A hot-wire bow for cutting foam has to be mounted on a robot's tool face. You design the piece between them.

Tool face, centre as datum: recess 20 mm and 5 mm deep, four M5 threads 8 mm deep on a circle of 31.5 at 45°, and a 5 mm dowel that stands 5 mm proud at 15.75 mm from the centre, on the y axis.

The bow's back is a bar, 10 mm square and 182 mm long, lying along y. Two M4 x 16 screws go through it, 35 mm to each side of the centre. The bar must stay in line with the dowel, and its screws come from the front. The wire should be as near the tool face as possible, since every millimetre adds load to the wrist.

The last axis can push with 12 N m at peak. The wire is hot in front, but the bar is insulated from it. Fumes, foam dust. 1,000 a year; the tool is often changed.

The bar must not turn on the tool face, so I lay it in a groove and don't trust its two screws alone. At 12 N m they would take 12 / 0.07 = 171 N each sideways. The groove is 0.2 mm wider than the bar, so if the screws slip, the bar turns by 0.2 / 92 rad, or 0.12°, and then bears on the walls at the groove's two ends, with 12 / 0.092 = 130 N on each.

It is milled from 6061-T6 flat bar in two set-ups and anodised black. A hub of 44 mm covers the tool face's screws, and an arm 18 mm wide reaches out under the bar's screws. The thickness is 12 mm and the groove 6 mm deep, so the bar starts only 6 mm from the tool face. That floor is just enough for the M4 threads and for the dowel, which ends 1 mm below the bar.

The four M5 heads are sunk 6 mm in 9.5 mm seats beside the groove, so the holder can be bolted on first. A 19.96 mm spigot, 3 mm long, centres it in the recess.

The model, in build123d:

```python
"""Bow holder."""

import math
from typing import NamedTuple
from build123d import *

def up(z):
    return Pos(0, 0, z)


def spots(place, points):
    return [place * Pos(p[0], p[1]) for p in points]


def bolt_circle(place, d, count, start=0):
    return [place * Rot(0, 0, start + 360 * k / count) * Pos(d / 2, 0) for k in range(count)]


class Holes(NamedTuple):
    """Like holes. kind: drill, blind, tap, tap through, ream, seat (flat floor), bore (a fit, with a lead-in) or slot (it runs along x). Each place is a mouth, z out of the metal."""
    kind: str
    d: float
    depth: float
    places: list
    run: float = 0


DRAFT = 1.5
FIT = 0.04
LEAD_IN = 0.5
PITCH = {3: 0.5, 4: 0.7, 5: 0.8, 6: 1, 8: 1.25, 10: 1.5, 20: 1.5}
CLEAR = {3: 3.4, 4: 4.5, 5: 5.5, 6: 6.6, 8: 9, 10: 11}
TOOL_RECESS = 20
TOOL_CIRCLE = 31.5
TOOL_DOWEL = 5
HOLDER_LONG, HOLDER_WIDE, HOLDER_HUB, HOLDER_T, HOLDER_FLOOR = 92, 18, 44, 12, 6
BAR = 10
BAR_SCREWS = 70
BOW_SPAN = 168


def rounded(*corners):
    """A polygon. A third number rounds that corner, or chamfers it if negative."""
    with BuildSketch() as sketch:
        Polygon(*[corner[:2] for corner in corners], align=None)
        for u, v, *size in corners:
            if size:
                (fillet if size[0] > 0 else chamfer)(sketch.vertices().sort_by_distance((u, v, 0))[0], abs(size[0]))
    return sketch.sketch


def wrapped(*circles, inset=0):
    """The outline that a band takes counter-clockwise round circles (x, y, r); a negative radius is a hollow."""
    circles, tangents = [(u, v, r - inset) for u, v, r in circles], []
    for (u, v, r), (p, q, s) in zip(circles, circles[1:] + circles[:1]):
        way = math.atan2(q - v, p - u) - math.acos((r - s) / math.hypot(p - u, q - v))
        tangents.append(((u + r * math.cos(way), v + r * math.sin(way)), (p + s * math.cos(way), q + s * math.sin(way))))
    with BuildSketch() as sketch:
        with BuildLine():
            for (start, end), (after, _) in zip(tangents, tangents[1:] + tangents[:1]):
                TangentArc(end, after, tangent=Line(start, end) % 1)
        make_face()
    return sketch.sketch


def slab(outline, place, *reaches, edge=0, draft=DRAFT):
    """An outline drawn out from its place with draft, to one side or both, its far edges rounded."""
    with BuildPart() as body:
        for reach in reaches:
            way, face = Plane(place).z_dir * math.copysign(1, reach), (place * outline).face()
            extrude(face if face.normal_at().dot(way) > 0 else -face, abs(reach), dir=way, taper=draft)
            if edge:
                fillet(body.faces().sort_by(Axis((0, 0, 0), way))[-1].edges(), edge)
    return body.part


def turned(place, *corners):
    """A section (r, z) turned about the z of its place."""
    with BuildPart() as body:
        revolve(place * (Plane.XZ * rounded(*corners)), Axis(place))
    return body.part


def tap_drill(d):
    return round(d - PITCH[d], 1)


def hole_section(kind, d, depth):
    r = d / 2
    if kind == "tap":
        core, drilled = tap_drill(d) / 2, depth + 3 * PITCH[d]
        return [(0, 0), (r, 0), (r, -depth), (core, -depth), (core, -drilled), (0, -drilled - core * math.tan(math.radians(31)))]
    if kind == "blind":
        return [(0, 0), (r, 0), (r, -depth), (0, -depth - r * math.tan(math.radians(31)))]
    if kind == "bore":
        return [(0, 0), (r + LEAD_IN, 0), (r, -LEAD_IN), (r, -depth), (0, -depth)]
    over = 4 if kind == "seat" else 0
    return [(0, over), (r, over), (r, -depth), (0, -depth)]


def sink(holes):
    """Cuts a table of holes into the part that is being built."""
    cutters = []
    for kind, d, depth, places, run in holes.values():
        cutter = slab(wrapped((0, 0, d / 2), (run, 0, d / 2)), Location(), -depth, draft=0) if run else turned(Location(), *hole_section(kind, d, depth))
        cutters += [place * cutter for place in places]
    add(cutters, mode=Mode.SUBTRACT)


BAR_SPOTS, PRONG_SPOTS = ([(0, way * span / 2) for way in (1, -1)] for span in (BAR_SCREWS, BOW_SPAN))
HOLDER_SPIGOT = 3
HOLDER_HOLES = {
    "head seats": Holes("seat", 9.5, HOLDER_T - HOLDER_FLOOR, bolt_circle(up(HOLDER_T), TOOL_CIRCLE, 4, 45)),
    "screw holes": Holes("drill", CLEAR[5], HOLDER_FLOOR, bolt_circle(up(HOLDER_FLOOR), TOOL_CIRCLE, 4, 45)),
    "dowel hole": Holes("drill", TOOL_DOWEL + 0.1, HOLDER_FLOOR, [Pos(0, TOOL_CIRCLE / 2, HOLDER_FLOOR)]),
    "bar threads": Holes("tap through", 4, HOLDER_FLOOR, spots(up(HOLDER_FLOOR), BAR_SPOTS)),
}


def holder_outline():
    with BuildSketch() as outline:
        Circle(HOLDER_HUB / 2)
        RectangleRounded(HOLDER_WIDE, HOLDER_LONG, 2)
        fillet(outline.vertices().sort_by_distance((0, 0, 0)).filter_by(lambda v: abs(v.X) < HOLDER_WIDE)[:4], 8)
    return outline.sketch


with BuildPart() as holder:
    extrude(holder_outline(), HOLDER_T)
    with Locations(up(HOLDER_FLOOR + BAR / 2)):
        Box(BAR + 0.2, HOLDER_LONG + 2, BAR, mode=Mode.SUBTRACT)
    r = (TOOL_RECESS - FIT) / 2
    add(turned(Location(), (0, -HOLDER_SPIGOT), (r, -HOLDER_SPIGOT, -LEAD_IN), (r, 0), (0, 0)))
    sink(HOLDER_HOLES)

result = holder.part
```
